Four ultrasonic sensors look out sideways through the cart's plastic skirts. Each needs a holder that also finishes the hole neatly, 80 a year in all.

The skirt is 3 thick, with a round hole of 36.4. It is bent to a radius of 1400, so it is nearly flat there. The sensor is a cylinder 25.9 across and 21 long, with a 10 mm cable end behind. It looks straight out, square to the skirt, and nothing may stand in front of its face.

Walls and shopping bags will scrape along the skirt, and the sensor's face must not take those scrapes. The holder goes in from outside and the sensor from behind, and no screws may show.

A round holder at 80 a year is a plain lathe job. I turn it from 6061-T6 and anodise it clear, since it gets scraped and rained on.

The flange is 42 across, so it covers the 36.4 hole with 2.8 mm to spare all round. On the skirt's curve its edge stands off by only 21² / 2,800 = 0.16 mm, which the glue fills. A flat back will do.

It stands 2.5 proud, enough to let the sensor's face sit back behind it. A 1 mm chamfer outside lets bags slide over, and one inside opens the sound's way out.

The neck is 36.1 across and reaches 12 behind the flange. With the flange that makes a 26 mm bore 14.5 long, which holds the sensor square while its glue sets.

CAD program (CadQuery, mm):

```python
"""Sensor bezel."""

import cadquery as cq

BEZEL_D, BEZEL_HOLE = 42, 36.4

flange = cq.Workplane("XY").circle(BEZEL_D / 2).circle(26 / 2).extrude(2.5)
spigot = cq.Workplane("XY").circle((BEZEL_HOLE - 0.3) / 2).circle(26 / 2).extrude(-12)

bezel = (
    flange.union(spigot)
    .faces(">Z").edges().chamfer(1)
    .faces("<Z").edges().chamfer(0.5)
)

result = bezel
```
